This is the last piece of a robot's wrist, to which every tool is bolted. The tool side must follow ISO 9409-1-50-4-M6: four M6 threads on a 50 mm circle at 45°, a 6 mm pin at 0° on that circle, and a 31.5 mm centring recess.

Behind it, a reducer's output disc is 63.9 mm across. It has four M5 threads on a 50 mm circle from 22.5°, and a 6 mm H7 dowel hole, 6 deep, at 90° on the same circle. The tool face lies 12 mm ahead of that disc's face. The reducer's case ends 4 mm behind the disc's face, and has a drilled mark at 30°; one on the flange lines up with it at the joint's zero. A bought cable clamp grips round the outside; it is 8 mm wide and made for 80 mm.

Peak torque is 85 N m, and tools weigh up to 25 kg. No press force may reach the reducer's bearing. Coolant splashes everywhere. 12 a year.

Both screw patterns share one 50 mm circle, so the flange is a puzzle of holes. Turning the reducer's four screws 22.5° from the tool's leaves about 2 mm between the M5 counterbores and the threads and pins beside them. With lands that thin I choose C45 steel, turned and blackened.

The body is 80 across for the cable clamp. At the back a 64 mm recess, 2 deep, centres it on the output disc. The M5 heads sink 5.5 mm, below the tool face. The M6 threads run through the full 12 mm.

The dowel hole is reamed to 5.99 for a pin ground to h6, 5.992 to 6.000, which is pressed in while the flange lies loose on the bench and then only slides into the reducer. The usual m6 pin, 6.004 to 6.012, won't do: it could be 0.012 too tight for the reducer's H7 hole, and would have to be pressed in against the bearing. At the peak, 85 / 0.025 = 3.4 kN would shear that pin at 120 MPa even without the screws' grip.

The part in CadQuery (millimetres):

```python
"""Tool flange. ISO 9409-1-50-4-M6. The reducer's disc ends at z = 88, and the tool face is z = 100."""

import cadquery as cq

CLEAR = {3: 3.4, 4: 4.5, 5: 5.5, 6: 6.6, 8: 9, 10: 11, 12: 13.5, 16: 17.5}
HEAD = {3: 5.5, 4: 7, 5: 8.5, 6: 10, 8: 13, 10: 16, 12: 18, 16: 24}  # ISO 4762
MARK = (2.5, 2)
FLANGE_OUT = 100
WRIST_FACE = 58
TWIST_LONG = 30
TWIST_OUT_D = 64
# a bolt circle: diameter, count, thread, first angle
TWIST_OUT_BOLTS = (50, 4, 5, 22.5)
TWIST_PIN = (50, 1, 6, 90)
TWIST_PIN_SEAT = TWIST_PIN[2] - 0.01
TOOL_BOLTS, TOOL_RECESS, TOOL_PIN, FLANGE_D = (50, 4, 6, 45), 31.5, 6, 80  # ISO 9409-1-50-4-M6
BORE_D = 26
EDGE = 0.5


def ring(body, bolts):
    pcd, n, _, start = bolts
    return body.polarArray(pcd / 2, start, 360, n)


TWIST_FACE = WRIST_FACE + TWIST_LONG

# The half section (radius, z), outer corners chamfered.
outline = [
    (FLANGE_D / 2 - EDGE, TWIST_FACE - 2),
    (FLANGE_D / 2, TWIST_FACE - 2 + EDGE),
    (FLANGE_D / 2, FLANGE_OUT - EDGE),
    (FLANGE_D / 2 - EDGE, FLANGE_OUT),
    (TOOL_RECESS / 2 + EDGE, FLANGE_OUT),
    (TOOL_RECESS / 2, FLANGE_OUT - EDGE),
    (TOOL_RECESS / 2, FLANGE_OUT - 6),
    (BORE_D / 2 + EDGE, FLANGE_OUT - 6),
    (BORE_D / 2, FLANGE_OUT - 6 - EDGE),
    (BORE_D / 2, TWIST_FACE + EDGE),
    (BORE_D / 2 + EDGE, TWIST_FACE),
    (TWIST_OUT_D / 2, TWIST_FACE),
    (TWIST_OUT_D / 2, TWIST_FACE - 2 + EDGE),
    (TWIST_OUT_D / 2 + EDGE, TWIST_FACE - 2),
]

flange = cq.Workplane("XZ").polyline(outline).close().revolve(360, (0, 0), (0, 1))

flange = flange.faces(">Z").workplane(origin=(0, 0, FLANGE_OUT))
flange = ring(flange, TWIST_OUT_BOLTS).cboreHole(CLEAR[5], HEAD[5] + 1, 5.5)
flange = ring(flange, TOOL_BOLTS).hole(6)
flange = flange.pushPoints([(TOOL_BOLTS[0] / 2, 0)]).hole(TOOL_PIN)
flange = ring(flange, TWIST_PIN).hole(TWIST_PIN_SEAT)

mark_d, mark_deep = MARK
mark = (
    cq.Workplane("YZ", origin=(FLANGE_D / 2 - mark_deep, 0, TWIST_FACE + 1))
    .circle(mark_d / 2)
    .extrude(mark_deep + 3)
    .rotate((0, 0, 0), (0, 0, 1), 30)
)

result = flange.cut(mark)
```
